- Carries a motor's optical encoder and closes it off from brake dust.
- Datum: joint face to the motor z = 0, rear positive; x across, y up.
- Motor: 72 mm register, 5.5 mm deep, sealed by an O-ring of 1.5 mm cord; four M3 screws at (±37, ±21), their heads under the rear cover, each on a bonded seal. Body section: cross shape, 87 mm across flats, arms 55 mm.
- Two bearings 6 x 13 x 5 mm, bonded in, from z = -1.5 to 8.5.
- Sensor board on a plane at z = 8.5, square to the bearings, as it sets the optical gap; two M2 screws at (±9.8, -25.5).
- Moulded ring, 67 mm diameter, on the same plane; three M3 screws on a 57 mm circle from 90°.
- Rear cover: four M3 screws at (±22.5, ±38.5), gasket face z = 5, inner diameter 75.6 mm.
- IP65; 20,000 a year.

The optical gap depends on how square the board's plane stands to the bearing bore. Both are therefore turned in one chucking, on a die casting of A380.

A 3 mm floor separates encoder and brake. Only the bearing bore and screw holes pierce it, and bearings and screws fill them. In the middle a 19 mm boss leaves nearly 3 mm of wall round the 13.02 mm bearing seat, whose 0.02 mm is for the adhesive. An 11 mm lip at its front stops the outer rings.

The spigot is 71.92 mm in diameter and 5 mm long, so the flat joint closes first. Its groove leaves 1.2 mm for the 1.5 mm cord, a squeeze of 20 %. The motor's screws pass outside this O-ring, so the bonded seals under their heads keep water in the joint from rising through their holes into the encoder.

At the rear, a rim of 75.1 mm centres the cover, and its 67.2 mm recess centres the moulded ring. The outer plate is 5 mm thick, enough for the cover's M3 threads. Small bosses under the floor lengthen the threads of the ring's screws.

CAD program (FreeCAD, mm):

```python
"""Encoder base."""

import math
import FreeCAD as App
import Part
from FreeCAD import Vector

BODY = 87
LOBE = 55
LOBE_R = 3
FLUTE_R = 8
ENCODER_X = 151
STOCK = 0.5  # for machining
DRAFT_OUT, DRAFT_BOSS = 0.7, 2
COVE_R = 0.8
EDGE = 0.4  # lead-in chamfers
SEALED_PLAY = 0.08
SPIGOT_H = 5
ORING_GROOVE_W = 2.15
ORING_GROOVE_DEPTH = 1.2
ORING_AT = 2.5
TIE_AT = (21, 37)
ENCODER_BEARING = (6, 13, 5)  # 686
M3_CLEAR = 3.4
FIT_PLAY = 0.02
ENCODER_REGISTER_D, ENCODER_POCKET_D = 72, 65
BASE_T, BASE_FLOOR, BASE_WEB, BASE_RIM_Z, BASE_RIM_D = 5, 8.5, 3, 13, 75.1
BASE_BOSS_D, BASE_LIP, BASE_LIP_D = 19, 1, 11
BASE_SEAT_D = ENCODER_BEARING[1] + FIT_PLAY
FLOOR_X = ENCODER_X + BASE_FLOOR
ENCODER_BEARING_X = FLOOR_X - 2 * ENCODER_BEARING[2]
RING_D = 67
RING_PLAY = 0.2
RING_PCD, RING_BOSS, RING_ANGLES = 57, 6.6, (90, 210, 330)
SENSOR_SCREW_AT = (9.8, -25.5)
CAP_SCREW_AT = (22.5, 38.5)

ORIGIN, Z_AXIS = Vector(0, 0, 0), Vector(0, 0, 1)


def polar(radius, angle):
    return radius * math.cos(math.radians(angle)), radius * math.sin(math.radians(angle))


def corners(x, y):
    return [(x, y), (-x, y), (-x, -y), (x, -y)]


BASE_SCREWS = corners(*reversed(TIE_AT))
CAP_SCREWS = corners(*CAP_SCREW_AT)
RING_SCREWS = [polar(RING_PCD / 2, angle) for angle in RING_ANGLES]
SENSOR_SCREWS = [(side * SENSOR_SCREW_AT[0], SENSOR_SCREW_AT[1]) for side in (1, -1)]


def turned(points):
    """A closed outline of (radius, z) points, revolved about z."""
    outline = [Vector(radius, 0, z) for radius, z in points]
    return Part.Face(Part.makePolygon(outline + outline[:1])).revolve(ORIGIN, Z_AXIS, 360)


def narrowing(height, angle):
    return height * math.tan(math.radians(angle))


def drafted_pin(diameter, start, end, angle):
    """A pin from height start to height end, narrowing by the draft angle on the way."""
    height = abs(end - start)
    r = diameter / 2
    return Part.makeCone(r, r - narrowing(height, angle), height, Vector(0, 0, start), Vector(0, 0, end - start))


def body_outline(grow, z):
    """The body's section at height z, grown all round."""
    end, side = BODY / 2 + grow, LOBE / 2 + grow
    r, flute = LOBE_R + grow, FLUTE_R - grow
    mid = math.sqrt(0.5)
    quarter = [
        (end, r - side),
        (end, side - r),
        (end - r + r * mid, side - r + r * mid),
        (end - r, side),
        (side + flute, side),
        (side + flute - flute * mid, side + flute - flute * mid),
        (side, side + flute),
        (side, end - r),
        (side - r + r * mid, end - r + r * mid),
        (side - r, end),
    ]
    edges = []
    for c, s in ((1, 0), (0, 1), (-1, 0), (0, -1)):
        p = [Vector(c * x - s * y, s * x + c * y, z) for x, y in quarter]
        for i in (0, 3, 6):
            edges.append(Part.LineSegment(p[i], p[i + 1]).toShape())
            edges.append(Part.Arc(p[i + 1], p[i + 2], p[i + 3]).toShape())
    return Part.Wire(edges)


def ring_boss_outline(r, z):
    """A slot along x, from the ring's screw circle outward into the pocket wall."""
    near, far = RING_PCD / 2, RING_PCD / 2 + RING_BOSS
    a, b = Vector(near, -r, z), Vector(far, -r, z)
    c, d = Vector(far, r, z), Vector(near, r, z)
    return Part.Wire([
        Part.LineSegment(a, b).toShape(),
        Part.Arc(b, Vector(far + r, 0, z), c).toShape(),
        Part.LineSegment(c, d).toShape(),
        Part.Arc(d, Vector(near - r, 0, z), a).toShape(),
    ])


def sealed_spigot(diameter, z, way):
    """(radius, z) points of a spigot with its O-ring groove, from its root at z toward way."""
    r, root = (diameter - SEALED_PLAY) / 2, diameter / 2 - ORING_GROOVE_DEPTH
    near, far = ORING_AT - ORING_GROOVE_W / 2, ORING_AT + ORING_GROOVE_W / 2
    steps = [(r, 0), (r, near), (root, near), (root, far), (r, far), (r, SPIGOT_H - EDGE), (r - EDGE, SPIGOT_H)]
    return [(radius, z + way * rise) for radius, rise in steps]


def bore_mouth(diameter, z, way, lead=EDGE):
    """(radius, z) points of a bore's chamfered mouth at z; the bore runs toward way."""
    return [(diameter / 2 + lead, z), (diameter / 2, z + way * lead)]


BASE_BOSS_Z = ENCODER_BEARING_X - BASE_LIP - ENCODER_X


def encoder_room():
    """The cast pocket, around the bearing boss and the ring's screw bosses."""
    front, web = -SPIGOT_H - STOCK, BASE_FLOOR - BASE_WEB
    # the cone's seam is turned to a screw boss, clear of the rounded edges
    room = drafted_pin(ENCODER_POCKET_D, front, web, DRAFT_BOSS).rotated(ORIGIN, Z_AXIS, RING_ANGLES[0])
    room = room.cut(drafted_pin(BASE_BOSS_D, web, BASE_BOSS_Z, DRAFT_BOSS))
    r = RING_BOSS / 2
    boss = Part.makeLoft([ring_boss_outline(r - narrowing(web - 1, DRAFT_BOSS), 1), ring_boss_outline(r, web)], True, True)
    for angle in RING_ANGLES:
        room = room.cut(boss.rotated(ORIGIN, Z_AXIS, angle))
    return room.makeFillet(COVE_R, [e for e in room.Edges if e.BoundBox.ZMin > web - 0.01])


BASE_FRONT = sealed_spigot(ENCODER_REGISTER_D, 0, -1)
BASE_REAR = [(BASE_RIM_D / 2, BASE_T), (BASE_RIM_D / 2, BASE_RIM_Z - EDGE), (BASE_RIM_D / 2 - EDGE, BASE_RIM_Z)]
BASE_RECESS = [*bore_mouth(RING_D + RING_PLAY, BASE_RIM_Z, -1), ((RING_D + RING_PLAY) / 2, BASE_FLOOR)]
BASE_BORE = [*bore_mouth(BASE_SEAT_D, BASE_FLOOR, -1), (BASE_SEAT_D / 2, BASE_BOSS_Z + BASE_LIP), (BASE_LIP_D / 2, BASE_BOSS_Z + BASE_LIP), (BASE_LIP_D / 2, BASE_BOSS_Z - 1)]

# the body is cast full size at its rear, stock included, and narrows toward the front
sections = [body_outline(-narrowing(BASE_T + STOCK - z, 2 * DRAFT_OUT), z) for z in (0, BASE_T)]
base = Part.makeLoft(sections, True, True)
base = base.fuse(turned([(0, 0), *BASE_FRONT, (0, -SPIGOT_H)]))
base = base.fuse(turned([(0, BASE_T), *BASE_REAR, (0, BASE_RIM_Z)])).removeSplitter()
base = base.cut(encoder_room())
base = base.cut(turned([*BASE_RECESS, *BASE_BORE, (0, BASE_BOSS_Z - 1), (0, BASE_RIM_Z)]))
for places, diameter in ((BASE_SCREWS, M3_CLEAR), (CAP_SCREWS, 3), (RING_SCREWS, 3), (SENSOR_SCREWS, 2)):
    base = base.cut([Part.makeCylinder(diameter / 2, BASE_FLOOR, Vector(x, y, 0)) for x, y in places])

result = base.removeSplitter()
Part.show(result)
```
